This part joins a small motor's magnet ring to its propeller. Heights count from the ring's upper end face.

- Steel ring: 10 mm bore, 11 mm outside.
- Twelve magnets line it, evenly spaced, 1.8 mm wide and 0.8 mm thick. Their upper ends lie at -1.3 mm.
- Shaft: its 2.02 mm head ends at 2.1 mm.
- Propeller: 3.5 mm square bore, hub 9.5 mm across and 4.8 mm high, seated at 2.0 mm. An M2 x 4 screw with a 0.5 mm washer clamps it.
- Inside stands a fixed stator, 8 mm across, whose coils reach -0.7 mm and need cooling air.
- Torque 7.7 mN m, up to 45,900 rpm; the propeller must run true and be changed by hand.
- 2,000 a year.

At 45,900 rpm everything has to be concentric, so shaft bore, spigot and thread are turned, in light, non-magnetic 6061-T6. Milling adds the flats, notches and vents.

A 9.98 mm spigot, 2.5 mm long, centres the ring and leaves a bond line. Twelve notches 1.85 mm wide in its foot take the magnet ends, and the fingers between them set the spacing. Its 8.6 mm recess clears the stator by 0.3 mm all round.

The boss is square, 3.53 mm across flats, so the propeller's bore is 0.03 mm tight across each pair of flats: the boss centres and drives the hub without play. It stands 4.4 mm high, just under the hub's 4.8 mm, so the washer clamps the hub and not the boss. The screw then engages 3.1 mm of thread.

Four 1.5 mm holes open into channels 0.9 mm deep under the hub. Turning, they draw air up past the coils and throw it out through the bevel.

The model, in CadQuery:

```python
"""Bell cap. Its origin lies on the shoulder that meets the flux ring."""

import cadquery as cq

MOTOR_D = 11
SHAFT_HEAD_D = 2
SHAFT_TOP = 13.8
MAGNETS = 12
RING_Z, RING_H, RING_BORE = 3, 8.7, 10
CAP_H, CAP_BEVEL = 2, 1
SPIGOT_H, RECESS_D = 2.5, 8.6
NOTCH_W, NOTCH_H = 1.85, 1.2  # a notch in the spigot for each magnet
BOSS_D, BOSS_H = 4.6, 4.4
BOSS_LEAD = 0.7
CAP_HOLES, CAP_HOLE_D, CAP_HOLE_CIRCLE = 4, 1.5, 7  # cooling holes under the propeller's hub
VENT_H = 0.9  # a channel leads from each of them out through the bevel
PROP_THREAD, PROP_PITCH, PROP_THREAD_L = 2, 0.4, 4  # M2
PRESS = 0.03
GLUE_GAP = 0.02
EDGE = 0.15
HUB_SQUARE = 3.5
BOSS_AF = HUB_SQUARE + PRESS  # the hub is pushed tight on all four flats of the cap's boss, which centre and drive it
CAP_Z = RING_Z + RING_H


def turned(profile):
    """A section of (radius, height) corners, revolved about Z."""
    return cq.Workplane("XZ").polyline(profile).close().revolve(360, (0, 0), (0, 1))


spigot, top, seat = (RING_BORE - GLUE_GAP) / 2, CAP_H + BOSS_H, SHAFT_TOP - CAP_Z
core = (PROP_THREAD - PROP_PITCH) / 2
cap = turned([
    (SHAFT_HEAD_D / 2, 0), (RECESS_D / 2, 0), (RECESS_D / 2, -SPIGOT_H), (spigot - EDGE, -SPIGOT_H), (spigot, EDGE - SPIGOT_H),
    (spigot, 0), (MOTOR_D / 2, 0), (MOTOR_D / 2, CAP_H - CAP_BEVEL), (MOTOR_D / 2 - CAP_BEVEL, CAP_H), (BOSS_D / 2, CAP_H),
    (BOSS_D / 2, top - BOSS_LEAD), (BOSS_D / 2 - BOSS_LEAD, top), (PROP_THREAD / 2, top), (PROP_THREAD / 2, top - PROP_THREAD_L),
    (core, top - PROP_THREAD_L), (core, seat), (SHAFT_HEAD_D / 2, seat)])

# Four flats make the square boss for the propeller's bore
cap = cap.cut(
    cq.Workplane("XY", origin=(0, 0, CAP_H)).circle(BOSS_D).rect(BOSS_AF, BOSS_AF).extrude(BOSS_H)
)

# The turning channels draw air up through the stator and throw it out under the hub
cap = cap.cut(
    cq.Workplane("XY")
    .polarArray(CAP_HOLE_CIRCLE / 2, 0, 360, CAP_HOLES)
    .circle(CAP_HOLE_D / 2)
    .extrude(CAP_H)
)
cap = cap.cut(
    cq.Workplane("XY", origin=(0, 0, CAP_H - VENT_H))
    .polarArray(CAP_HOLE_CIRCLE / 2, 0, 360, CAP_HOLES)
    .box(MOTOR_D / 2, CAP_HOLE_D, VENT_H, centered=(False, True, False))
)

# The fingers between the notches space the magnets
cap = cap.cut(
    cq.Workplane("XY", origin=(0, 0, -SPIGOT_H))
    .polarArray(RING_BORE / 2, 0, 360, MAGNETS)
    .box(2 * (RING_BORE - RECESS_D), NOTCH_W, NOTCH_H, centered=(True, True, False))
)

result = cap
```
